The elbow housing of a robot arm is open at its sloping rear, where fitters reach a motor, a belt and cable plugs. The opening's flat joint face is an oval 276 mm long and 184 mm wide. It has eight M5 threads, 9.5 mm deep, at ±38 mm across and 124 up, ±81 and 52 up, ±81 and 52 down, and ±38 and 126 down, all from the oval's middle. The motor's round end, 54 mm across, stands up to 39 mm out of this face, 73 mm above the middle, and cables loop out by about 10 mm. Design the cover, which must come off with a hand key, keep out dust to IP54, and stand knocks from parcels. The yearly need is 400.

The motor's end stands 39 mm proud well above the middle, so a flat plate won't close the opening. The cover is a dome 64 mm high, and its hollow clears the motor by several millimetres. At 400 a year a sand casting in A356 gives this shape without a press tool. A wall of about 5 mm stands knocks.

The dome narrows steadily from its rim, so it leaves the sand freely, and only the flat rim is milled. It is bedded in silicone there.

The eight screws would otherwise need long holes through the sloping sides. I sink each into a recess that opens toward the edge, down to a ledge 9 mm above the joint. A short M5 screw then does, and a straight hand key reaches it. A shallow 10 mm counterbore gives each head a clean seat. Inside, the wall steps in round each recess, where it is about 4 mm, and the metal under the ledge is left solid, which makes the screw boss and widens the sealing face there.

CAD program (FreeCAD, mm):

```python
"""Elbow cover."""

import math
import FreeCAD as App
import Part
from FreeCAD import Vector

STOCK = 3  # on cast faces that are machined
DRAFT = 1.5
CLEAR = {3: 3.4, 4: 4.5, 5: 5.5, 6: 6.6, 8: 9, 10: 11, 12: 13.5}
SEAM_HALF = 138
DOME = [(0, 138, 138, 92), (14, 134, 137, 90), (30, 120, 130, 83), (45, 96, 114, 70), (57, 62, 86, 50), (64, 24, 50, 25)]  # height, up, down, half width


def sin(degrees):
    return math.sin(math.radians(degrees))


def cos(degrees):
    return math.cos(math.radians(degrees))


def tan(degrees):
    return math.tan(math.radians(degrees))


def oblong(u0, u1, v0, v1, r, z):
    """A rectangle with corners of radius r, at height z."""
    k = r * (1 - cos(45))
    p = [Vector(u, v, z) for u, v in (
        (u0 + r, v0), (u1 - r, v0), (u1 - k, v0 + k), (u1, v0 + r),
        (u1, v1 - r), (u1 - k, v1 - k), (u1 - r, v1),
        (u0 + r, v1), (u0 + k, v1 - k), (u0, v1 - r),
        (u0, v0 + r), (u0 + k, v0 + k))]
    return Part.Wire([c.toShape() for c in (
        Part.LineSegment(p[0], p[1]), Part.Arc(p[1], p[2], p[3]),
        Part.LineSegment(p[3], p[4]), Part.Arc(p[4], p[5], p[6]),
        Part.LineSegment(p[6], p[7]), Part.Arc(p[7], p[8], p[9]),
        Part.LineSegment(p[9], p[10]), Part.Arc(p[10], p[11], p[0]))])


DOME_SCREWS = [(side * u, v) for u, v in ((38, 124), (81, 52), (81, -52), (38, -126)) for side in (1, -1)]
DOME_LEDGE = 9


def dome_section(height, up, down, half):
    """A full oval that lies `height` over the joint face, `half` to each side."""
    full = lambda c: math.copysign(abs(c) ** (2 / 3), c)
    turns = [90 * (k // 6) + (0, 8, 25, 45, 65, 82)[k % 6] for k in range(24)]
    points = [Vector(half * full(round(cos(t), 9)),
                     (up - down) / 2 + (up + down) / 2 * full(round(sin(t), 9)),
                     height) for t in turns]
    curve = Part.BSplineCurve()
    curve.interpolate(Points=points, PeriodicFlag=True, Parameters=[float(k) for k in range(25)])
    return Part.Wire([curve.toShape()])


def dome_loft(rows):
    return Part.makeLoft([dome_section(*row) for row in rows], True, False, False, 8)


def scallops(wide, floor):
    """The recesses of the cover's screws, open toward its edge."""
    high = 65
    grow = high * tan(DRAFT)
    r = wide / 2 - 0.5
    recesses = []
    for u, v in DOME_SCREWS:
        if abs(u) > abs(v):
            outward = 0 if u > 0 else 180
        else:
            outward = 90 if v > 0 else -90
        low = oblong(-wide / 2, 40, -wide / 2, wide / 2, r, 0)
        top = oblong(-wide / 2 - grow, 40 + grow, -wide / 2 - grow, wide / 2 + grow, r + grow, high)
        recess = Part.makeLoft([low, top], True, True)
        recess.Placement = App.Placement(Vector(u, v, floor), App.Rotation(Vector(0, 0, 1), outward))
        recesses.append(recess)
    return recesses


def dome_skin():
    skin = dome_loft([(-STOCK, DOME[0][1] + 0.5, DOME[0][2], DOME[0][3] + 0.3), *DOME[1:]])
    return skin.cut(scallops(12, DOME_LEDGE))


def dome_room():
    """The cover's hollow, between its screw bosses"""
    room = dome_loft([(-STOCK - 1, 133, 133, 87), (13, 129, 132, 85), (28, 115, 125, 78), (42, 92, 109, 66), (53, 59, 82, 47), (59, 22, 46, 23)])
    return room.cut(scallops(19, -STOCK - 2))


cover = dome_skin().cut(dome_room())

# joint face
above = 2 * STOCK + 1
cover = cover.cut(Part.makeBox(200, 2 * (SEAM_HALF + 8), above, Vector(-100, -SEAM_HALF - 8, -above)))

# screws
holes = []
for u, v in DOME_SCREWS:
    drill = Part.makeCylinder(CLEAR[5] / 2, DOME_LEDGE + 1, Vector(u, v, -1))
    sink = Part.makeCylinder(10 / 2, STOCK + 2, Vector(u, v, DOME_LEDGE - 1))
    holes.append(drill.fuse(sink))
cover = cover.cut(holes)

result = cover
Part.show(result)
```
